When power is off, a small pilot valve must still open by hand: pressed with a small tool, this part moves the valve's plunger and then returns by itself. It works in an upright 3.4 mm bore that ends 12.2 mm above the valve's foot, the datum for heights. The plunger lies level at 5.3 mm; its 3.9 mm rim starts 1.1 mm behind the bore's axis and must move 0.25 mm further back. From the front a fixed nose 2.05 mm across, also at 5.3 mm, crosses the bore to 0.7 mm behind the axis. A spring 3.1 mm across pushes up from below with 4 N at 3 mm height, and a steel tongue, 10.1 to 11.0 mm high, reaches in from behind to 0.95 mm from the axis. The bore fills with air at up to 0.7 MPa, which a 1.6 x 1 mm O-ring must hold; 60,000 a year.

A downward push has to become a backward one, so the button has a 45 degree ramp that meets the top of the plunger's rim. After 0.2 mm of free play, 0.25 mm of press gives 0.25 mm of plunger travel.

The fixed nose is in the way, so the lower part is a fork with a 2.25 mm slot. Its legs stand on the spring. The slot leaves 0.7 mm above the nose, more than the stroke.

A notch round the steel tongue keeps the button in. Its lower edge stops the button on the way up. Its upper edge leaves 0.6 mm, 0.15 mm more than the plunger's travel needs, and there the steel takes a hard push.

The ring groove is 1.7 mm across at its root, which squeezes the O-ring by 15 %. More would add drag that the 4 N spring must overcome. At proof pressure spring and air together push back with about 14 N. The tongue holds this on the 0.6 mm lip between groove and notch, about 0.4 mm out from the lip's 2.8 mm wide root: 14 x 0.4 / (2.8 x 0.6² / 6) = 33 MPa in bending. Moist PA6 yields at about 45 MPa, so the lip holds, but it is the button's weak spot.

PA6 slides well and moulds this shape in one shot. A small cone in the top centres the tool.

The model, in build123d:

```python
"""Override button. Its 45 degree ramp wedges the plunger off the seat, its fork stands on the spring, and the frame's tongue keeps it in."""

from build123d import *

THICK = 16
RING_GROOVE = 1.3
PILOT_H = 12.2
BUTTON_X, BUTTON_D = 9, 3.4
BUTTON_PLAY = 0.2
BUTTON_OVER = 0.15
BUTTON_RING = 8.85
BUTTON_FOOT = 3
TONGUE_X = 9.95
AXIS_Z = 5.3
SEAT_BOSS_D = 2.05
ROOM_X = 9.7
PLUNGER_X = 10.1
RIM_D = 3.9
PLUNGER_STROKE = 0.25
FRAME_T = 0.91
FRAME_Z = 10.1
BUTTON_STROKE = BUTTON_PLAY + PLUNGER_STROKE
CUT = Mode.SUBTRACT
STANDING = (Align.CENTER, Align.CENTER, Align.MIN)


def span(size, middle=0):
    return middle - size / 2, middle + size / 2


def raise_sketch(outline, axis, start, end, taper=0, mode=Mode.ADD):
    """Extrudes a sketch of (y, z), (x, z) or (x, y) along x, y or z; with a taper it narrows toward its end."""
    plane = {"x": Plane.YZ.offset(start), "y": Plane.XZ.offset(-start), "z": Plane.XY.offset(start)}[axis]
    way = Vector(0, 0, 1 if (end > start) != (axis == "y") else -1)
    features = []
    for face in outline.faces():
        with BuildPart(mode=Mode.PRIVATE) as feature:
            extrude(face, amount=abs(end - start), dir=way)
            if taper:
                draft(feature.faces().filter_by(Axis.Z, reverse=True), Plane((0, 0, 0), z_dir=way), taper)
        features.append(plane * feature.part)
    add(features, mode=mode)


def pad(axis, start, end, u, v, r=0, taper=0, mode=Mode.ADD):
    with BuildSketch() as outline:
        with Locations((sum(u) / 2, sum(v) / 2)):
            Rectangle(u[1] - u[0], v[1] - v[0])
        if r:
            fillet(outline.vertices(), r)
    raise_sketch(outline, axis, start, end, taper, mode)


def pocket(axis, start, end, u, v, r=0, taper=0):
    pad(axis, start, end, u, v, r, taper, CUT)


def boss(axis, start, end, centres, d, taper=0, mode=Mode.ADD):
    with BuildSketch() as outline:
        with Locations(*centres):
            Circle(d / 2)
    raise_sketch(outline, axis, start, end, taper, mode)


def slot(axis, start, end, a, b, width, taper=0, mode=CUT):
    with BuildSketch() as outline:
        SlotCenterPoint((Vector(a) + Vector(b)) / 2, b, width)
    raise_sketch(outline, axis, start, end, taper, mode)


def profile(axis, start, end, corners, taper=0, mode=Mode.ADD):
    with BuildSketch() as outline:
        Polygon(*corners, align=None)
    raise_sketch(outline, axis, start, end, taper, mode)


def turn(corners, mode=Mode.ADD):
    """Revolves (diameter, height) corners about z."""
    with BuildSketch(Plane.XZ) as section:
        Polygon(*[(d / 2, z) for d, z in corners], align=None)
    revolve(section.sketch, Axis.Z, mode=mode)


def groove(at, root, width=RING_GROOVE):
    low, high = span(width, at)
    turn([(root, low), (THICK, low), (THICK, high), (root, high)], CUT)


def countersink(at, along, d):
    with Locations(Plane(at, z_dir=along)):
        Cone(d / 2, 0, d / 2, align=STANDING, mode=CUT)


rim_x, ramp_z, flat = PLUNGER_X - BUTTON_X, AXIS_Z + RIM_D / 2 + BUTTON_PLAY, ROOM_X - BUTTON_X
travel = BUTTON_STROKE + BUTTON_OVER
with BuildPart() as button:
    boss("z", BUTTON_FOOT, PILOT_H, [(0, 0)], BUTTON_D - 0.1)
    profile("y", *span(THICK), [(flat, 0), (flat, ramp_z + flat - rim_x), (rim_x + 1, ramp_z + 1), (rim_x + 1, 0)], 0, CUT)
    slot("x", *span(THICK), (0, 0), (0, AXIS_Z + travel), SEAT_BOSS_D + 0.2)
    groove(BUTTON_RING, BUTTON_D - 1.7)
    pocket("x", BUTTON_D, TONGUE_X - BUTTON_X - 0.1, span(THICK), (FRAME_Z, FRAME_Z + FRAME_T + travel))
    countersink((0, 0, PILOT_H), (0, 0, -1), 1)

result = button.part
```
